- Holds a stepper motor beside a worm gear's block; a toothed belt joins the two shafts. It also keeps the worm's bearing in.
- Datum: the worm's axis on the block's end face; y sideways, z up.
- Block: y = -12 to 26, z = -13 to 11.5, standing on a floor at z = -13. It has M4 threads at (19, -7) and (19, 5).
- Bearing: 19 mm outside, flush with the end face. The worm's 8 mm shaft runs out through it.
- Motor: NEMA 23, 56.4 square, 0.5 kg, axis at (8, 40), on the same side as the block. Pilot 38.1; four M4 screws on a 47.14 square.
- The belt needs about 0.5 mm of tensioning.
- Belt pull: up to 65 N.
- Worm's thrust: up to 420 N along its axis, either way; outward, it comes through the bearing onto the plate.
- Inside a closed camera head.
- 120 a year.

A flat plate does both jobs, because motor face and bearing face lie in one plane. It is cut from 5 mm 5052 and tumbled. With nothing to fold, it only needs a flat outline and round holes.

The lower part is as wide as the block and ends 0.5 mm above the floor, so that the block alone decides how the drive stands. Above that it widens to 58 mm for the motor.

Over the worm's axis is a 16 mm hole. The shaft passes it, while the plate still covers the outermost 1.5 mm of the bearing's outer ring and holds it in. The worm's 420 N act 19 mm from the plate's two screws: on a strip as high as the block, 24 mm less their two 4.5 mm holes and 5 mm thick, that is 128 MPa, where 5052-H32 yields at 160 or more. Pried about the plate's edge, 7 mm beyond them, the screws take 780 N each, which an M4 bears easily.

Belt tension comes from play in the holes, without slots or an idler. The motor's M4 screws have 5.2 mm holes and its pilot a 39.5 mm one, so the motor can shift by at least 0.6 mm away from the worm before it is tightened, which covers the 0.5 mm that the belt needs. Toward the worm it has only 0.3 mm, because its lower edge, at z = 11.8, then meets the block's top. Two M4 screws fix the plate to the block.

The part in FreeCAD (millimetres):

```python
"""Motor plate. Holds the stepper, whose screws have room to tension the belt, and shuts the worm's bearings in.
x runs along the worm's axis, and the block's end face lies at x = 36; y and z are the brief's."""

import FreeCAD as App
import Part
from FreeCAD import Vector
from math import cos, radians, sin

CLEAR = {2.5: 2.9, 3: 3.4, 4: 4.5, 5: 5.5, 6: 6.6, 8: 9}  # ISO 273 clearance holes
PLATE = 5
WHEEL_HUB = 13
WORM_BLOCK_X = (-30, 36)
WORM_BLOCK_Y = (-12, 26)
WORM_BOLT_Y = 19
STEPPER_AT = (8, 40)
STEPPER_SQ = 56.4
STEPPER_PITCH = 47.14
STEPPER_PILOT = 38.1
X = Vector(1, 0, 0)


def ring(centre, radius, count, x, start=45):
    return [Vector(x, centre[0] + radius * cos(a), centre[1] + radius * sin(a))
            for a in (radians(start + 360 * k / count) for k in range(count))]


def prism(x, points, depth, radius):
    corners = [Vector(x, y, z) for y, z in points]
    outline = Part.Face(Part.makePolygon(corners + corners[:1]))
    solid = outline.extrude(X * depth)
    edges = [e for e in solid.Edges if abs(e.CenterOfMass.x - (x + depth / 2)) < 0.01]
    return solid.makeFillet(radius, edges)


def holes(places, d, depth):
    """Holes that go in from each place."""
    return [Part.makeCylinder(d / 2, depth, p, -X) for p in places]


def screw_holes(places, size, depth=30):
    return holes(places, CLEAR[size], depth)


PLATE_FACE = WORM_BLOCK_X[1] + PLATE
PLATE_SCREWS = [Vector(PLATE_FACE, WORM_BOLT_Y, z) for z in (-7, 5)]
STEPPER_SCREWS = ring(STEPPER_AT, STEPPER_PITCH / 2 ** 0.5, 4, PLATE_FACE)

(y, z), half = STEPPER_AT, STEPPER_SQ / 2
plate = prism(WORM_BLOCK_X[1], [(WORM_BLOCK_Y[0], 0.5 - WHEEL_HUB), (WORM_BLOCK_Y[1], 0.5 - WHEEL_HUB), (WORM_BLOCK_Y[1], 0), (y + half + 0.5, z - half - 2), (y + half + 0.5, z + half + 1),
                                (y - half - 1, z + half + 1), (y - half - 1, z - half - 2), (WORM_BLOCK_Y[0], 0)], PLATE, 2)
plate = plate.cut(
    holes([Vector(PLATE_FACE, y, z)], STEPPER_PILOT + 1.4, PLATE)
    + holes([Vector(PLATE_FACE, 0, 0)], 16, PLATE)
    + holes(STEPPER_SCREWS, 5.2, PLATE)
    + screw_holes(PLATE_SCREWS, 4)
)

result = plate
Part.show(result)
```
